This cover closes an oil-filled wheel gearbox and carries its motor. Origin on the drive axis at the case's face, y toward the second shaft, mm.

- Case face: R68 about the origin, sides straight up to y 121, corners R6. The cavity is R54 about (0, 0) and (0, 60).
- M6 threads at (0, −61), (±61, 0), (±61, 60), (±42, 111). Dowels of 6 at (−61, 30) and (61, 80) stand 10.5 proud.
- A 6202 bearing, 35 × 11, stands proud at (0, 60) and loads the cover with up to 1.5 kN radially. The shaft needs 0.3 end play.
- The motor with its brake weighs 8 kg. It has a 60 pilot 2.5 high and four M6 screws on a 122 circle at 45°. Its pinion, 26 across, passes through.
- The steering gear bolts flat on the case's top at y 121 and reaches up to 23 past the case's face, over the cover.

The joints with the case and with the motor have liquid sealant and must open for service. 60 a year.

Bearing seat, dowel holes and motor pilot must agree with each other, so the cover is milled from 6061 plate. The seat and the dowel holes are cut in one set-up, and the pilot, on the other face, is set from them. A casting would need the same cuts.

The bearing sets the thickness. Its seat is 11.3 mm deep, 11 for the ring and 0.3 for end play, and 14 mm of plate leaves a closed floor behind it. A 26 mm relief keeps the inner ring from rubbing. The load presses on 35 × 11 mm at only 3.9 MPa.

The motor's 60 mm register is 3 mm deep, and a 30 mm hole lets the pinion through. Oil gets through it too, so the motor's flange is sealed as well. The full 14 mm is threaded for the motor's screws. The upper two holes open into the oily cavity, so those screws need a sealing thread lock.

One dowel has a round hole and the other a short slot that points at it, so small errors in their spacing do not jam the cover. Two further M6 threads take jacking screws that break the sealant at the case. They don't reach the motor's joint: with its four screws out, the motor is rocked loose with a soft mallet against the side of its housing.

A top edge level with the case's top leaves no gap under the steering gear: a cover that stands 0.1 mm high then keeps the gear off its seat. So the cover's edge lies 0.5 mm lower, at y 120.5, which still leaves 6.5 mm of sealing face above the cavity.

The part in build123d (millimetres):

```python
"""Gear cover."""

from math import atan2, cos, degrees, radians, sin
from build123d import *

LEFT, RIGHT = 1, -1
SIDES = (RIGHT, LEFT)
Z = Vector(0, 0, 1)
LEAD_IN = 0.5
DOWEL_DEPTH = 10
DOWEL_SLOT = 6.05
CLEAR = {3: 3.4, 4: 4.5, 5: 5.5, 6: 6.6, 8: 9, 10: 11, 12: 13.5, 16: 17.5}  # ISO 273, medium
BEARING_6202 = (15, 35, 11)
DRIVE_D = 210
DRIVE_Z = DRIVE_D / 2
GEAR_M = 1.5
GEAR_Z = 65
PINION_Z = 15
CENTRES = GEAR_M * (GEAR_Z + PINION_Z) / 2
COVER_T = 14
CASE_R = 68
CASE_ROOM_R = 54
CASE_CORNER = 6
MOTOR_PILOT_D = 60
MOTOR_PCD = 122
COUNTER_SEAT, COUNTER_PLAY = BEARING_6202[1] + 0.012, 0.3  # H7, so the bearings slide in; the cover's seat is deeper by the play
CASE_SCREW_R = (CASE_R + CASE_ROOM_R) / 2
COVER_SCREWS = [(0, -CASE_SCREW_R), *[(s * x, y) for s in SIDES for x, y in ((CASE_SCREW_R, 0), (CASE_SCREW_R, 60), (42, 111))]]
COVER_DOWELS = [(-CASE_SCREW_R, 30), (CASE_SCREW_R, 80)]
COVER_JACKS = [(-x, y) for x, y in COVER_DOWELS]  # two screws here push the cover off its sealant
MOTOR_PILOT_DEPTH = 3
PINION_WAY = 30
BEARING_RELIEF = 26
STEER_GEAR_AT = 226
CASE_TOP = STEER_GEAR_AT - DRIVE_Z
GEAR_GAP = 0.5  # the cover's top edge stays this far below the steering gear, which seats on the case


def facing(at, way, across=None):
    """The place at a point whose z axis points that way."""
    return Location(Plane(at, x_dir=across, z_dir=way))


def polar(r, angle):
    return r * cos(radians(angle)), r * sin(radians(angle))


def circle_of(pcd, count, first=0):
    return [polar(pcd / 2, first + 360 * k / count) for k in range(count)]


def disc(d, z0, z1, mode=Mode.ADD):
    with Locations((0, 0, (z0 + z1) / 2)):
        Cylinder(d / 2, abs(z1 - z0), mode=mode)


def bore(d, z0, z1):
    disc(d, z0, z1, Mode.SUBTRACT)


def bores(d, points, z0, z1):
    with Locations(*points):
        bore(d, z0, z1)


def lead_in(d, places):
    """Chamfers the mouth of a bore that runs down the -z of each place."""
    with Locations(*places), Locations((0, 0, -LEAD_IN / 2)):
        Cone(d / 2, d / 2 + LEAD_IN, LEAD_IN, mode=Mode.SUBTRACT)


def dowel_slot(dowels, r=DOWEL_SLOT / 2):
    """The second of two dowels stands in a short slot that points at the first."""
    (x0, y0), (x1, y1) = dowels
    with BuildSketch() as slot:
        with Locations((x1, y1)):
            SlotCenterToCenter(2, 2 * r, rotation=degrees(atan2(y1 - y0, x1 - x0)))
    return slot.sketch


def case_outline(top=CASE_TOP):
    with BuildSketch() as outline:
        Circle(CASE_R)
        Rectangle(2 * CASE_R, top, align=(Align.CENTER, Align.MIN))
        fillet(outline.vertices().group_by(Axis.Y)[-1], CASE_CORNER)
    return outline.sketch


with BuildPart() as cover:
    extrude(case_outline(CASE_TOP - GEAR_GAP), COVER_T)
    bore(PINION_WAY, 0, COVER_T)
    bore(MOTOR_PILOT_D, COVER_T - MOTOR_PILOT_DEPTH, COVER_T)
    bores(COUNTER_SEAT, [(0, CENTRES)], 0, BEARING_6202[2] + COUNTER_PLAY)
    bores(BEARING_RELIEF, [(0, CENTRES)], 0, BEARING_6202[2] + 1)
    bores(CLEAR[6], COVER_SCREWS, 0, COVER_T)
    bores(6, circle_of(MOTOR_PCD, 4, 45) + COVER_JACKS, 0, COVER_T)
    lead_in(COUNTER_SEAT, [facing((0, CENTRES, 0), -Z)])
    lead_in(MOTOR_PILOT_D, [(0, 0, COVER_T)])
    bores(6, COVER_DOWELS[:1], 0, COVER_T)
    extrude(dowel_slot(COVER_DOWELS), DOWEL_DEPTH + 1, mode=Mode.SUBTRACT)

result = cover.part
```
